Behind the front bumper of a floor robot sits a row of infrared lamps and receivers. They need a pane that passes infrared, hides them, and also carries their board.

Take the robot's centre as datum, y ahead, z up from the floor. The bumper's wall is curved, inner radius 167.3 at z 57, and 2.3 thick. Its opening is round-ended, 180 × 14, centred at z 57. The board is 84 × 14, with its front face at y 153 and two 2.5 mm holes at x ±24 for 2.2 mm screws from behind. A black hood on the board, 81.6 wide, has fins 9.6 high that should come close behind the pane to stop stray light.

The bumper meets furniture at 0.3 m/s, so the pane must not be pushed out or crack. Yearly need: 60,000.

The pane must pass infrared and survive knocks, which points to a dark, infrared-passing polycarbonate. Injection moulding gives the curve, the rim and the board posts in one piece.

It goes in from behind. A plug fills the opening with 0.15 mm clearance and ends flush with the bumper's outer face. A flange 1.5 mm thick laps the inside of the wall by 2.5 mm all round. The flange takes the glue, which alone holds the pane when furniture pushes it inward; that joint is to be tested.

The back is hollowed to leave an even 2 mm in front of the sensors. The hollow is 10 mm high, so the hood's 9.6 mm fins reach into it.

Two posts, 5 mm across at the tip, run back about 13 mm to the board's face at y 153. Their blind pilots take the 2.2 mm screws and keep them out of the front. The pilots run right to the pane's back: 1.6 mm shorter, they would leave the plastic there 3.6 mm thick against 2 mm around it, and sink marks in front. A faint dimple may remain, as the posts' own walls are 1.9 mm thick at the root. At sharp roots and corners polycarbonate starts to crack under knocks, so the posts' roots and the hollow's corners have a radius of 0.4 mm, and no more, as the hood's fins come close. The mould opens forward, along posts and pilots.

CAD program (build123d, mm):

```python
"""Bumper window. Infrared-passing pane, with two posts for the sensor board"""

import math
from build123d import *

THIN = 2  # small mouldings and covers
DRAFT = 0.7
SMALL_PILOT = 1.75
SMALL_BOSS = 5
RADIUS = 170
SHOULDER_Z, SHOULDER_R = 80.5, 4.5  # rounded edge of shell and bumper
SIDE_LEAN = 0.7  # the side wall stands in by this much at the shoulder
SKIRT_Z = 22  # lower edge of the side wall, clear of a 20 mm sill
BUMPER_WALL = 2.3
STRIP_TOP = SKIRT_Z + THIN
WINDOW_W, WINDOW_H, WINDOW_Z, WINDOW_LAP = 180, 14, 57, 2.5
IR_BOARD_Y = 153
IR_BOARD_SCREW_X = 24


def tan(angle):
    return math.tan(math.radians(angle))


def bumper_inside(z):
    return RADIUS - BUMPER_WALL - SIDE_LEAN * (z - STRIP_TOP) / (SHOULDER_Z - SHOULDER_R - STRIP_TOP)


def ring(section, mode=Mode.ADD):
    """Revolves a section of (radius, z) corners about z; a third number rounds the corner."""
    with BuildSketch(Plane.XZ) as profile:
        Polygon(*[p[:2] for p in section], align=None)
        for corner in (p for p in section if len(p) > 2):
            fillet(profile.vertices().sort_by_distance((*corner[:2], 0))[0], corner[2])
    return revolve(profile.sketch, Axis.Z, mode=mode)


def window_outline(by=0):
    with BuildSketch(Plane.XZ) as outline:
        with Locations((0, WINDOW_Z)):
            SlotOverall(WINDOW_W + 2 * by, WINDOW_H + 2 * by)
    return outline.sketch


low, high = WINDOW_Z - WINDOW_H, WINDOW_Z + WINDOW_H
band = lambda a, b: [(bumper_inside(low) + a, low), (bumper_inside(low) + b, low), (bumper_inside(high) + b, high), (bumper_inside(high) + a, high)]
with BuildPart() as window:
    ring(band(-1.5, 0))
    extrude(window_outline(WINDOW_LAP), RADIUS + 1, dir=(0, 1, 0), mode=Mode.INTERSECT)
    with BuildPart():
        ring(band(0, BUMPER_WALL))
        extrude(window_outline(-0.15), RADIUS + 1, dir=(0, 1, 0), mode=Mode.INTERSECT)
    with BuildPart(mode=Mode.SUBTRACT):
        ring(band(-2, BUMPER_WALL - THIN))
        extrude(window_outline(-THIN), RADIUS + 1, dir=(0, 1, 0), mode=Mode.INTERSECT)
    for x in (IR_BOARD_SCREW_X, -IR_BOARD_SCREW_X):
        length = math.sqrt((bumper_inside(WINDOW_Z) + 1.2) ** 2 - x * x) - IR_BOARD_Y
        add(Solid.make_cone(SMALL_BOSS / 2, SMALL_BOSS / 2 + length * tan(DRAFT), length, Plane((x, IR_BOARD_Y, WINDOW_Z), z_dir=(0, 1, 0))))
        # the pilot ends at the pane's back, against sink marks
        add(Solid.make_cone(SMALL_PILOT / 2 + 0.05, SMALL_PILOT / 2 - 0.1, length - 0.9, Plane((x, IR_BOARD_Y, WINDOW_Z), z_dir=(0, 1, 0))), mode=Mode.SUBTRACT)
    fillet(window.faces().sort_by(Axis.Y)[-2].edges(), 0.4)  # round the pane's back: the hollow's corners and the posts' roots; the hood's fins just clear it

result = window.part
```
